A hollow steel shaft, 30 mm in diameter, lies in an open-topped block and must neither turn nor slide. This part closes the block from above and clamps the shaft. Origin: the shaft's axis at the block's front face, y up, z back.

- The shaft has a flat on top at y = 13, about 15 mm wide.
- The block is 66 mm wide and 20 mm long. Its top is at y = 12.5, with M5 threads at x ±22.5, z 10.
- Each screw pulls with 3 kN. All of that force must reach the shaft.
- An air fitting stands on the shaft from z = 20.5 backward.
- A motor hangs above, its lowest point at y = 34.
- Required: 300 a year.

Clamping on the flat stops the shaft from turning, as long as nothing else takes the force. The cap is therefore a plain straight bar. It rests on the flat and hangs 0.5 mm above the block on both sides.

It is milled from 6061-T6, 66 × 20 × 12 mm, with two 5.5 mm holes 45 mm apart. The length of 20 mm matches the block and just clears the air fitting.

The thickness follows from bending over the flat. With 3 kN at 22.5 mm on each side and the reaction spread over 15 mm, the moment at mid-span is 3,000 × 18.75 = 56,000 N·mm. The section modulus is 20 × 12² / 6 = 480 mm³, so the stress is 117 MPa, under half the alloy's yield. The ends bend down by about 0.1 mm, so the gap stays open. The top lies at y = 25, which leaves room for the screw heads under the motor.

The part in build123d (millimetres):

```python
"""Shaft cap. Here y = 0 is its underside, which rests on the shaft's flat, 13 above the shaft's axis."""

from build123d import *

UP = (0, 0, 1)
FRONT = (0, -1, 0)
STANDING = (Align.CENTER, Align.CENTER, Align.MIN)
SIDES = (-1, 1)
CLEAR = {3: 3.4, 4: 4.5, 5: 5.5}  # clearance holes
BLOCK_T = 20
BLOCK_W = 66
CAP_T = 12
CAP_SCREW_X = 22.5


def at(point, way=UP):
    """A place whose z axis points along way."""
    return Location(Plane(point, z_dir=way))


def drill(points, way, d, depth):
    """Flat-bottomed or through holes from the points, along way."""
    with Locations(*[at(p, way) for p in points]):
        Cylinder(d / 2, depth, align=STANDING, mode=Mode.SUBTRACT)


CAP_HOLES = [(s * CAP_SCREW_X, CAP_T, BLOCK_T / 2) for s in SIDES]

with BuildPart() as cap:
    Box(BLOCK_W, CAP_T, BLOCK_T, align=(Align.CENTER, Align.MIN, Align.MIN))
    drill(CAP_HOLES, FRONT, CLEAR[5], CAP_T)

result = cap.part
```
